This part closes the top and right side of a server power supply, 68×185×40.4 mm, that slides into a bay, and it carries the latch. Measured in mm from the lower left front corner (x right, y back, z up), the base has a left wall at x 0 to 0.8 with screw holes at y 36, 124.5 and 168, z 34.7, a right wall 8 high with its outer face at x 67.2, notched 7.2 wide at y 25.5 and 70 and tapped M2.5 at y 178, z 4.8, and a 0.8 floor with screw holes at x 63, y 25.5 and 70, while a fan fills x 1 to 41, y 0.8 to 28.8, up to z 40.2. Inside this part's right wall also lie the front panel's flange, with a rib 1.8 wide, 14 high and 0.5 proud at y 4.8, z 17.5, and the rear grille, tapped M2.5 at y 179.3, z 16 and 32. The latch leaf lies inside the right side on 3 mm rivets at y 50 and 61, z 30.5, which take a 150 N pull, and its catch comes out at y 5.3 to 12.5, z 36.6 to 37.6; yearly need 200,000.

The fan's top is at 40.2 mm and a 0.8 mm sheet's underside would be at 39.6, so the cover is cut away over the fan, to x 42.5 and y 30.5. The rest is a top, a full right wall and a left lip, in galvanised steel from a progressive die with 0.8 mm bend radii.

The lip lies inside the base's left wall. Plain sheet would hold under two pitches of an M2.5 thread, so collars are drawn 0.9 mm inward, for 1.7 mm of thread. Two cleats, 6 mm wide, fold in from the right wall over the floor and are screwed from below; they hold the long lower edge.

The catch's window is 8.2 × 2.8 mm, which leaves 0.5 mm at each end. The pull acts 6.6 mm above the rivets, so each brings 75 N along the wall and 90 N up or down: 117 N, or about 71 MPa of bearing on 3 × 0.55 mm, the sheet less half of its 0.5 mm countersink. Rivet and screw holes on the outside are countersunk, so the wall stays flat in the bay.

CAD program (CadQuery, mm):

```python
"""Cover."""

import cadquery as cq

WIDTH, HEIGHT, LENGTH, SHEET = 68, 40.4, 185, 0.8
CORNER = 2 * SHEET
BAY_X, BAY_Y = 42.5, 30.5  # top and lip are cut away here for the fan
KERB, LIP_Z, LIP_END = 8, 31.2, 174  # the base's low right wall, the cover's left lip
RIB_Y, RIB_Z, RIB_L, RIB_W, RIB_H = 4.8, 17.5, 13, 0.8, 0.5  # keys the front panel into the cover's slit
LIP_SCREWS = [(y, 34.7) for y in (36, 124.5, 168)]
GRILLE_SCREWS, KERB_SCREW = [(179.3, 16), (179.3, 32)], (178, 4.8)
CLEAT_X, CLEAT_W, CLEATS = 60.5, 6, [(63, 25.5), (63, 70)]  # the cover's right wall turns in over the floor and is screwed to it
CASE_THREAD, COLLAR_H, SINK_D, SINK_HOLE = 2.5, 0.9, 3.9, 2.7
RIVETS = [(50, 30.5), (61, 30.5)]
RIVET_HOLE = 3.1
CATCH_Y = (5.3, 12.5)
CATCH_Z = 36.6
SLOT_X = 52.5


def window(y, z, width, height, radius):
    """A round-cornered opening through the right wall."""
    return (
        cq.Workplane("YZ", origin=(WIDTH, y, z))
        .rect(width, height)
        .extrude(-SHEET)
        .edges("|X")
        .fillet(radius)
    )


def add_collars(body, plane, points):
    """Drawn and tapped collars on a wall's inner face."""
    collars = (
        cq.Workplane(plane)
        .workplane(offset=2 * SHEET)
        .pushPoints(points)
        .circle((CASE_THREAD + SHEET) / 2)
        .extrude(COLLAR_H)
    )
    threads = (
        cq.Workplane(plane)
        .workplane(offset=SHEET)
        .pushPoints(points)
        .circle(CASE_THREAD / 2)
        .extrude(SHEET + COLLAR_H)
    )
    return body.union(collars).cut(threads)


# left lip, top and right wall
cover = (
    cq.Workplane("XZ", origin=(0, SHEET, 0))
    .moveTo(SHEET, LIP_Z)
    .lineTo(SHEET, HEIGHT - CORNER)
    .tangentArcPoint((SHEET + CORNER, HEIGHT), relative=False)
    .lineTo(WIDTH - CORNER, HEIGHT)
    .tangentArcPoint((WIDTH, HEIGHT - CORNER), relative=False)
    .lineTo(WIDTH, 0)
    .lineTo(WIDTH - SHEET, 0)
    .lineTo(WIDTH - SHEET, HEIGHT - CORNER)
    .tangentArcPoint((WIDTH - CORNER, HEIGHT - SHEET), relative=False)
    .lineTo(SHEET + CORNER, HEIGHT - SHEET)
    .tangentArcPoint((2 * SHEET, HEIGHT - CORNER), relative=False)
    .lineTo(2 * SHEET, LIP_Z)
    .close()
    .extrude(-(LENGTH - SHEET))
)

# fan bay and the end of the lip
bay = (
    cq.Workplane("XY", origin=(0, 0, LIP_Z))
    .rect(2 * BAY_X, 2 * BAY_Y)
    .extrude(HEIGHT)
    .edges("|Z")
    .fillet(3)
)
lip_end = (
    cq.Workplane("XY", origin=(0, LENGTH, LIP_Z))
    .rect(2 * (SHEET + CORNER + 0.4), 2 * (LENGTH - LIP_END))
    .extrude(HEIGHT)
)
cover = cover.cut(bay).cut(lip_end)

# front edge of the top: a flat tongue and a flange that turns down
tongue = cq.Workplane("XY", origin=(BAY_X, 0, HEIGHT - SHEET)).box(
    SLOT_X - 0.8 - BAY_X, SHEET, SHEET, centered=False
)
flange = (
    cq.Workplane("YZ", origin=(SLOT_X + 0.2, 0, 0))
    .moveTo(2, HEIGHT)
    .lineTo(CORNER - SHEET, HEIGHT)
    .tangentArcPoint((-SHEET, HEIGHT - CORNER), relative=False)
    .lineTo(-SHEET, 37.9)
    .lineTo(0, 37.9)
    .lineTo(0, HEIGHT - CORNER)
    .tangentArcPoint((CORNER - SHEET, HEIGHT - SHEET), relative=False)
    .lineTo(2, HEIGHT - SHEET)
    .close()
    .extrude(WIDTH - 2.6 - SLOT_X)
)
cover = cover.union(tongue).union(flange)

# openings in the right wall
cover = cover.cut(
    window(sum(CATCH_Y) / 2, CATCH_Z - 0.1, CATCH_Y[1] - CATCH_Y[0] + 1, 2.8, 0.4)
)
cover = cover.cut(window(RIB_Y, RIB_Z, RIB_W + 2 * RIB_H + 0.2, RIB_L + 2.4, 0.4))
cover = cover.cut(cq.Workplane("YZ", origin=(WIDTH, 2.6, 34)).circle(0.6).extrude(-SHEET))
for start, end in ((21, 94), (164, LENGTH + 1)):
    cover = cover.cut(window((start + end) / 2, 0, end - start, 1.2, 0.5))
cover = cover.cut(
    cq.Workplane("YZ", origin=(WIDTH, 0, 0))
    .pushPoints([(y, 0) for _, y in CLEATS])
    .rect(CLEAT_W + 2 * SHEET, 2 * (SHEET + CORNER + SHEET / 2))
    .extrude(-SHEET)
)

# cleats
for _, y in CLEATS:
    cleat = (
        cq.Workplane("XZ", origin=(0, y - CLEAT_W / 2, 0))
        .moveTo(WIDTH, KERB)
        .lineTo(WIDTH, SHEET + CORNER)
        .tangentArcPoint((WIDTH - CORNER, SHEET), relative=False)
        .lineTo(CLEAT_X, SHEET)
        .lineTo(CLEAT_X, 2 * SHEET)
        .lineTo(WIDTH - CORNER, 2 * SHEET)
        .tangentArcPoint((WIDTH - SHEET, SHEET + CORNER), relative=False)
        .lineTo(WIDTH - SHEET, KERB)
        .close()
        .extrude(-CLEAT_W)
    )
    cover = cover.union(cleat)
cover = add_collars(cover, "XY", CLEATS)

# countersunk holes in the right wall
right = cq.Workplane("YZ", origin=(WIDTH, 0, 0))
cover = (
    cover.copyWorkplane(right)
    .pushPoints(GRILLE_SCREWS + [KERB_SCREW])
    .cskHole(SINK_HOLE, SINK_D, 90, depth=SHEET)
)
cover = (
    cover.copyWorkplane(right)
    .pushPoints(RIVETS)
    .cskHole(RIVET_HOLE, RIVET_HOLE + 1, 90, depth=SHEET)
)

cover = add_collars(cover, "YZ", LIP_SCREWS)

result = cover
```
